When an operator lays over the head of a drilling machine, the angle is read on a scale round the fixed drum behind it, to about one degree by eye and up to 90 degrees each way. The drum is 204 mm in diameter, and its first 25 mm behind the joint face are free; the index line belongs to the tilting head, 103.8 mm from the axis, begins 0.5 mm in front of the joint face, and stands 20 degrees above the horizontal on the operator's right when the head is upright. The scale carries no load but meets chips and brushed-on cutting oil, and 300 are needed a year.

Reading to a degree needs a mark every 2 degrees, with the eye halving the gap. On a radius of 102.8 mm that puts the marks 102.8 x 0.035 = 3.6 mm apart, which is easy to read. There are 91 of them over 180 degrees, with zero in the middle. Every fifth is 9 mm long and the others 6, so tens of degrees can be counted without figures.

The scale is a strip of 5052 aluminium, 14 mm wide and 0.8 mm thick, cut flat by laser and rolled to the drum. Its marks are 0.2 mm deep, so that wiping off oil and chips doesn't remove them. They run out at the front edge, 1 mm behind the joint face and so 1.5 mm from the index line.

The strip goes all the way round and leaves a 2 mm gap, so its ends don't meet if the drum is slightly small. It has no holes and is glued on.

CAD program (FreeCAD, mm):

```python
"""Tilt scale.

z is the drum's axis and points to the front, with z = 0 at the joint face. The zero mark is on +x, which on the machine points to the upright head's index line, 20 degrees above the horizontal.
"""

import math
import FreeCAD as App
import Part
from FreeCAD import Vector

TICK_DEPTH = 0.2
TICK_CUTTER = 1
SWIVEL_TICK = 9
TILT_SCALE = (91, -90, 180)
DRUM_D = 204
TILT_STRIP = (14, 0.8, 2)  # width, thickness, gap between its ends


def polar(radius, angle):
    return radius * math.cos(math.radians(angle)), radius * math.sin(math.radians(angle))


def disc(diameter, start, end, place=(0, 0)):
    return Part.makeCylinder(diameter / 2, abs(end - start), Vector(*place, min(start, end)))


def tick_places(diameter, count, first=0, span=360):
    """Where the cutter stands for each graduation, and the share of the full length that it cuts."""
    step = span / (count - (span < 360))
    return [(polar(diameter / 2 + TICK_CUTTER / 2 - TICK_DEPTH, first + step * k), 2 / 3 if k % 5 else 1) for k in range(count)]


def ticks(shape, diameter, start, length, *spread):
    """Graduations along a round face."""
    for share in (1, 2 / 3):
        cutters = [disc(TICK_CUTTER, start, start + share * length, at)
                   for at, own in tick_places(diameter, *spread) if own == share]
        if cutters:
            shape = shape.cut(cutters).removeSplitter()
    return shape


width, thickness, gap = TILT_STRIP
strip = disc(DRUM_D + 2 * thickness, -1 - width, -1)
strip = strip.cut(disc(DRUM_D, -1 - width, 0)).removeSplitter()
strip = strip.cut(Part.makeBox(DRUM_D, gap, 4 * width, Vector(-DRUM_D, -gap / 2, -2 * width))).removeSplitter()
strip = ticks(strip, DRUM_D + 2 * thickness, -1, -SWIVEL_TICK, *TILT_SCALE)

result = strip
Part.show(result)
```
